At each end of a lifting beam, one plate joins the beam to its guide and its belt. Datum: guide centreline at the beam's mid-height; x towards the beam's middle, z up. All mating faces lie in one plane front or rear.

- Behind: two carriages at z ±105 and a clamp between them at z 0, all on one 40 mm spacer. Carriages and clamp each have four M6 threads on a 35 mm square.
- Behind: belt clamps at x 109, z ±126, with M5 threads 32 mm apart in x and 24 mm in z.
- In front: the beam, from x 125 inwards, 200 mm high, with M8 slots at z ±25 and ±75.
- An inductive switch, set for aluminium, looks at the rear face at x 60, z 135.

The belt pulls up to 2,050 N. The plate must fit the left and right ends. 24 a year.

Belt and guide are 109 mm apart, so the belt's pull turns the plate: 2,050 × 0.109 = 223 N m. The carriages, 210 mm apart, take that as 1.06 kN each. A stiff flat plate is enough between them.

It is 12 mm 6061, laser-cut to 350 × 300 mm. The height takes in the outer belt and carriage screws, and gives the switch solid metal to see. Four M8 holes at x 165 and 275, z ±75, use the beam's outermost slots, the widest grip it offers.

All holes are plain and symmetrical about mid-height. Turned over, the plate therefore fits the other end, and one drawing serves both. A 110 mm hole between the beam's screws takes out 0.3 kg.

The model, in CadQuery:

```python
"""Lift plate.

Here x runs outward from the beam's middle, so the guide's centreline is at x = 2145 and the brief's x is 2145 - x.
The brief's z is y here, and the thickness runs along z.
"""

import cadquery as cq


def grid(xs, ys):
    return [(x, y) for x in xs for y in ys]


def both(half, middle=0):
    return (middle - half, middle + half)


def row(count, pitch, middle=0):
    return [middle + (k - (count - 1) / 2) * pitch for k in range(count)]


def square(side):
    return grid(both(side / 2), both(side / 2))


CLEAR = {3: 3.4, 4: 4.5, 5: 5.5, 6: 6.6, 8: 9, 10: 11, 12: 13.5, 16: 17.5, 20: 21}
BLOCK_HOLES = 35
PROFILE_W = 200
SLOT_PITCH = 50
WIDE_SLOTS = row(4, SLOT_PITCH)
COLUMN_X = 2120
INNER_X = COLUMN_X - PROFILE_W / 2
LIFT_RAIL_X = COLUMN_X + WIDE_SLOTS[2]
LIFT_BLOCKS = row(3, 105)
MOUNT_T = 12
LIFT_PLATE_XS = (1840, 2190)
LIFT_PLATE_H = 300
LIFT_BEAM_SCREWS = grid((1870, 1980), both(WIDE_SLOTS[-1]))
BELT_OFF = 16
CLAMP_HOLES = grid(both(12), both(16))
LIFT_CLAMPS = both(126)
LIFT_PULLEY_X = INNER_X + BELT_OFF


def lift_block_holes():
    return [(LIFT_RAIL_X + x, z + dz) for z in LIFT_BLOCKS for x, dz in square(BLOCK_HOLES)]


def lift_clamp_holes():
    return [(LIFT_PULLEY_X + x, z + dz) for z in LIFT_CLAMPS for dz, x in CLAMP_HOLES]


result = (
    cq.Workplane("XY")
    .moveTo(sum(LIFT_PLATE_XS) / 2, 0)
    .rect(LIFT_PLATE_XS[1] - LIFT_PLATE_XS[0], LIFT_PLATE_H)
    .extrude(MOUNT_T)
    .edges("|Z")
    .fillet(3)
    .faces(">Z")
    .workplane(origin=(0, 0, 0))
    .pushPoints(lift_block_holes())
    .hole(CLEAR[6])
    .pushPoints(LIFT_BEAM_SCREWS)
    .hole(CLEAR[8])
    .pushPoints(lift_clamp_holes())
    .hole(CLEAR[5])
    .pushPoints([(LIFT_PLATE_XS[0] + 90, 0)])
    .hole(110)
)
```
